A benchtop instrument needs one piece, 100 a year, that carries its front and its floor units and takes a 30 N push at the dock. From centre x 0, front plane y 0 (back positive) and bench z 0, M4 screws hold castings at x ±87, z 40, 152, 186, 442, and the dock on a 66 mm square at z 312; pump posts stand at (-52, 61), (17, 61), (-52, 136), a brace at x 88.5, z 220, 295, 370, and a 42 mm motor (-12.5, 116.5), two 27 mm solenoids (±52, 202), a push button and a panel socket (60, 58 and 88) and display plugs (0, 425) reach through, as do the leads of a selector switch (0, 248.5) and a light ring (-59, 312). On the floor, top z 19, come feet (±71; 75, 340), cover (±90; 35, 160, 285), rear panel (0, ±75; 365), supply (64 x 115 about -25, 258), control board (120 x 80 about 0, 130) and a pressed-in M4 stud for the protective earth (55, 270); above z 170 it fits inside a casting 192.4 wide and 484.7 high.

The front and the floor must stay square to each other, so both come from one sheet of 1.9 mm DC01 steel with a single bend, 2 mm inside radius. It is laser cut, bent and zinc-plated.

Alone, the upright would give about 13 mm under 30 N at z 312 (196 mm wide less its windows, 293 mm lever, floor held rigid). The brace takes most of that load, so the sheet needs no side flanges, and all its faces stay open for the fitter.

Above z 168 the upright narrows from 196 to 191 mm and ends at z 484, which clears the casting around it. Windows with 8 mm corners pass the units: 50 x 60 mm for the motor, 34 mm square for each solenoid, 60 mm square behind the dock.

Holes for pressed-in parts are sized for them: 5.4 mm for M4 clinch nuts at the feet, 7.1 mm for the pump's standoffs. M4 screws that pass through have 4.5 mm. Pairs of slots take cable ties, so the looms need no separate clips.

The model, in build123d:

```python
"""Chassis."""

from build123d import *

CUT = Mode.SUBTRACT


def grid(dx, dy, x=0, y=0):
    """The four corners of a dx by dy pattern about x, y."""
    return [(x + i * dx / 2, y + j * dy / 2) for j in (-1, 1) for i in (-1, 1)]


HALF = 101.5
BOTTOM = 19
SEAM = 170
TOP = 492
CORNER = 18
HOOD_T = 3
LIP_HALF = HALF - HOOD_T - 0.3
LIP_TOP = TOP - HOOD_T - 2.25
COVER_SCREWS = [(x, y) for x in (-90, 90) for y in (35, 160, 285)]
CLINCH_HOLE = {3: 4.2, 4: 5.4}
STANDOFF_HOLE = {3: 4.2, 5: 7.1}
SHEET, BEND_R, CHASSIS_HALF, REAR = 1.9, 2, 98, 378
FLOOR = BOTTOM - SHEET
FEET = grid(142, 265, 0, 207.5)
REAR_SCREWS = [(x, REAR - 13) for x in (-75, 0, 75)]
FLOOR_EARTH = (55, 270)
SPINE_Z = 295
SPINE_EDGE = 95.5
SPINE_SCREWS = [(SPINE_EDGE - 7, SPINE_Z + dz) for dz in (-75, 0, 75)]
SUPPLY_AT = (-25, 258)
SUPPLY_HOLES = grid(64, 115)
CONTROL_AT = (0, 130)
CONTROL_HOLES = grid(120, 80)
BULKHEAD_TIES, FLOOR_TIES = {"valves": [(26, 120), (0, 185)], "face": [(-75, 130), (-75, 265), (-75, 365)]}, [(-77, 225), (-77, 305)]
LOWER_BOSSES, UPPER_BOSSES = grid(174, 112, 0, 96), grid(174, 256, 0, 314)
PORT_X = 60
PORT_Z = 78.5
SELECTOR_Z = 248.5
DOCK_Z = 312
DOCK_ROOM = 60
DOCK_SCREWS = grid(66, 66)
VALVE_X = 52
VALVE_Z = 202
ROTOR_X = -12.5
ROTOR_Z = 116.5
PLATE_AT = (-5, -18)
PLATE_SCREWS = grid(69, 75, *PLATE_AT)[:3]


def bent(points, t, radii):
    """The section of a sheet whose outside runs through points, turning left, with these outside radii."""
    with BuildSketch() as section:
        with BuildLine():
            FilletPolyline(*points, radius=radii)
            offset(amount=t, side=Side.LEFT)
        make_face()
    return section.sketch


def wall_outline(half, top, r):
    """An upright panel from z 0 to top, its upper corners rounded to r."""
    with BuildSketch() as outline:
        Rectangle(2 * half, top, align=(Align.CENTER, Align.MIN))
        fillet(outline.vertices().group_by(Axis.Y)[-1], r)
    return outline.sketch


def lip_outline(inset):
    return wall_outline(LIP_HALF - inset, LIP_TOP - inset, CORNER - HOOD_T - inset)


def tie_slots(places):
    """Pairs of slots with a bridge for a cable tie between them."""
    with BuildSketch() as slots:
        with Locations(places), GridLocations(7, 0, 2, 1):
            SlotOverall(7, 2.5, rotation=90)
    return slots.sketch


with BuildPart() as chassis:
    with BuildSketch(Plane.YZ):
        add(bent([(0, TOP), (0, FLOOR), (REAR, FLOOR)], SHEET, BEND_R + SHEET))
    extrude(amount=CHASSIS_HALF, both=True)
    with BuildSketch(Plane.XZ):
        add(lip_outline(LIP_HALF - SPINE_EDGE))
        add(wall_outline(CHASSIS_HALF, SEAM - 2, 2))
    extrude(amount=-REAR, mode=Mode.INTERSECT)
    with BuildSketch(Plane.XZ):
        windows = [(0, 425, 120, 70), (0, DOCK_Z, DOCK_ROOM, DOCK_ROOM), (-59, DOCK_Z, 22, 36), (0, SELECTOR_Z, 30, 26), (ROTOR_X, ROTOR_Z - 4, 50, 60),
                   (PORT_X, PORT_Z - 3, 32, 64), (-VALVE_X, VALVE_Z, 34, 34), (VALVE_X, VALVE_Z, 34, 34)]
        for x, z, w, h in windows:
            with Locations((x, z)):
                RectangleRounded(w, h, 8)
        with Locations(LOWER_BOSSES + UPPER_BOSSES + [(x, DOCK_Z + z) for x, z in DOCK_SCREWS]):
            Circle(2.25)
        with Locations([(ROTOR_X + x, ROTOR_Z + z) for x, z in PLATE_SCREWS]):
            Circle(STANDOFF_HOLE[5] / 2)
        with Locations(SPINE_SCREWS):
            Circle(2)
        add(tie_slots(sum(BULKHEAD_TIES.values(), [])))
    extrude(amount=-SHEET, mode=CUT)
    with BuildSketch(Plane.XY.offset(FLOOR)):
        for places, d in ((FEET, CLINCH_HOLE[4]), (COVER_SCREWS + REAR_SCREWS, 4.5), ([FLOOR_EARTH], 4)):
            with Locations(places):
                Circle(d / 2)
        with Locations(CONTROL_AT), Locations(CONTROL_HOLES):
            Circle(STANDOFF_HOLE[3] / 2)
        with Locations(SUPPLY_AT), Locations(SUPPLY_HOLES):
            Circle(1.7)
        add(tie_slots(FLOOR_TIES))
    extrude(amount=SHEET, mode=CUT)

result = chassis.part
```
